The crankshaft of a walking toy drives its speed regulator through this gear, five turns of the regulator to one of the crank. The mating pinion has 8 teeth of module 0.4, 20° pressure angle and +0.35 profile shift, on an axis 9.6 mm away. On the crankshaft the gear sits on a knurled 2.4 mm diameter against the end of another pinion; from that end there are 2.3 mm to the motor plate, and a 5 mm arbor passes 12.8 mm from the axis. At most 12 N mm reaches it, it must not slip or need a key, and 100,000 a year run indoors with a drop of oil.

Five to one on an 8-tooth pinion means 40 teeth. The axes are 9.6 mm apart, exactly 0.4 × 48 / 2, so the pinion's +0.35 shift is balanced by -0.35 here.

At a pitch radius of 8 mm, 12 N mm is only 1.5 N on a tooth. A 0.6 mm brass sheet carries that and runs well on a steel pinion. Teeth, bore and holes are cut in one stroke, with no gear cutting.

The tips reach 8.3 mm from the axis and the arbor's surface is at 10.3 mm, so they pass freely.

The bore is 2.32 mm, 0.08 mm under the knurl's crests. The wheel is driven on up to the pinion's end, which sets its place and squares it.

Four 3.8 mm holes lighten it. They leave about 1.2 mm of metal toward both the bore and the tooth roots.

CAD program (build123d, mm):

```python
"""Second wheel."""

from math import acos, cos, pi, radians, sin, tan
from build123d import *

PRESS = 0.08  # interference of a driven fit, on the crests of a knurl
MODULE, PRESSURE_ANGLE, SHIFT, BACKLASH = 0.4, 20, 0.35, 0.05
SECOND_TEETH = 40
WHEEL_T = 0.6
WHEEL_HOLES, WHEEL_HOLE_D, WHEEL_HOLE_R = 4, 3.8, 4.3  # they lighten the second wheel
CRANK_BODY_D = 2.4
SIDES = (1, -1)


def gear_outline(teeth, shift):
    """Involute teeth, the first on +x, with radial flanks under the base circle."""
    alpha, pitch_r = radians(PRESSURE_ANGLE), MODULE * teeth / 2
    base_r, tip_r, root_r = pitch_r * cos(alpha), pitch_r + MODULE * (1 + shift), pitch_r - MODULE * (1.25 - shift)
    half_base = (MODULE * (pi / 2 + 2 * shift * tan(alpha)) - BACKLASH) / (2 * pitch_r) + tan(alpha) - alpha
    start_r = max(base_r, root_r)

    def on_flank(r, tooth, side):
        roll = acos(min(base_r / r, 1))
        angle = 2 * pi * tooth / teeth + side * (half_base - tan(roll) + roll)
        return r * cos(angle), r * sin(angle)

    with BuildSketch() as outline:
        with BuildLine():
            for tooth in range(teeth):
                for side in SIDES:
                    ThreePointArc(*(on_flank(start_r + f * (tip_r - start_r), tooth, side) for f in (0, 0.45, 1)))
                    if root_r < base_r:
                        Line(on_flank(root_r, tooth, side), on_flank(base_r, tooth, side))
                RadiusArc(on_flank(tip_r, tooth, -1), on_flank(tip_r, tooth, 1), -tip_r)
                RadiusArc(on_flank(root_r, tooth, 1), on_flank(root_r, tooth + 1, -1), -root_r)
        make_face()
    return outline.sketch


with BuildPart() as wheel:
    with BuildSketch():
        add(gear_outline(SECOND_TEETH, -SHIFT))
        Circle((CRANK_BODY_D - PRESS) / 2, mode=Mode.SUBTRACT)
        with PolarLocations(WHEEL_HOLE_R, WHEEL_HOLES):
            Circle(WHEEL_HOLE_D / 2, mode=Mode.SUBTRACT)
    extrude(amount=WHEEL_T, dir=(0, 0, 1))

result = wheel.part
```
